Two camera housings of 7 kg each hang at the ends of this shaft, 155 mm to either side of a robot head's middle, and it tilts them with up to 13 N m while bumps triple their weight. Along the axis from the middle (left positive) it runs in taper roller bearings of 25 mm bore whose inner faces lie at ±53; a keyed worm wheel 29 mm long fills the space next to the right one, and an encoder ring 11 mm long with a 1 mm shim that next to the left one, all with 25 mm bores. Keyed 25 mm hubs sit from ±77 to ±104. Six leads of 2 to 3 mm enter near the middle, through a nylon bush of 12 mm bore and 13 mm outside that keeps them off the steel, and leave at both ends, four at the right; the keys are 5 × 5 × 12 mm, and 200 shafts are made a year.

Leads inside and standard bearings outside fix most of it: 25 mm seats and a 14 mm bore, 208 mm long. Under the 3 mm deep keyways 2.5 mm of wall is left, so the bore shouldn't grow.

Tripled, a housing's weight is 206 N, 94 mm outside the bearing's middle: 19 N m, or 14 MPa in the hollow section and under 20 MPa at a keyway. Strength isn't the limit. I choose quenched and tempered 42CrMo4 because it grinds to a good seat and its keyways last.

It is turned from bright 30 mm bar, whose skin stays as a collar from −24 to 41. Worm wheel and encoder ring stop against it, so the shim sets the bearings' preload. The seats are ground 0.015 mm under size, since the bearings must slide. A 13 mm side hole at 8 lets the leads in through the thicker collar.

CAD program (CadQuery, mm):

```python
"""Tilt shaft."""

import cadquery as cq

CAMERA_Y = 155
HEAD_KEY = (5, 12, 3)
SHAFT_D = 25
SHAFT_BORE = 14
SHAFT_COLLAR = 30
TAPER_T = 15
RING_L = 11
WHEEL_W = 12
WHEEL_HUB_L = 16
WHEEL_BOSS = 1
HEAD_Y = 68
SHIM_T, TILT_CABLE_HOLE, TILT_CABLE_AT = 1, 13, 8
TILT_CABLE_TURN = 240
TUBE_R = 58
TUBE_PAD = 7
PLAY = 0.03  # half of it comes off the seats' diameter
SHAFT_SEAT = SHAFT_D - PLAY / 2
WHEEL_L = WHEEL_HUB_L + WHEEL_W + WHEEL_BOSS
CONE_Y = HEAD_Y - TAPER_T
TILT_SHAFT_END = CAMERA_Y - TUBE_R + TUBE_PAD


def key_seats(shaft, key, heights):
    """Closed keyways along the shaft, centred at the heights."""
    return (
        cq.Workplane("YZ", origin=(shaft / 2 - key[2], 0, 0))
        .pushPoints([(0, z) for z in heights])
        .slot2D(key[1], key[0], 90)
        .extrude(key[0])
    )


TILT_RING_AT = CONE_Y - SHIM_T - RING_L
TILT_KEYS = [TILT_SHAFT_END - 11, 11 - TILT_SHAFT_END, WHEEL_L / 2 - CONE_Y]

r, end = SHAFT_SEAT / 2, TILT_SHAFT_END
collar = (
    cq.Workplane("XY", origin=(0, 0, WHEEL_L - CONE_Y))
    .circle(SHAFT_COLLAR / 2)
    .extrude(TILT_RING_AT - (WHEEL_L - CONE_Y))
    .edges("%CIRCLE")
    .chamfer(0.3)
)
cable_hole = (
    cq.Workplane("YZ", origin=(0, 0, TILT_CABLE_AT))
    .circle(TILT_CABLE_HOLE / 2)
    .extrude(SHAFT_COLLAR / 2)
    .rotate((0, 0, 0), (0, 0, 1), TILT_CABLE_TURN)
)
shaft = (
    cq.Workplane("XY")
    .cylinder(2 * end, r)
    .edges("%CIRCLE")
    .chamfer(1)
    .union(collar)
    .faces(">Z")
    .workplane(origin=(0, 0, end))
    .hole(SHAFT_BORE)
    .faces("<Z or >Z")
    .edges(cq.selectors.RadiusNthSelector(0))
    .chamfer(0.5)
    .cut(key_seats(SHAFT_D, HEAD_KEY, TILT_KEYS))
    .cut(cable_hole)
)

result = shaft
```
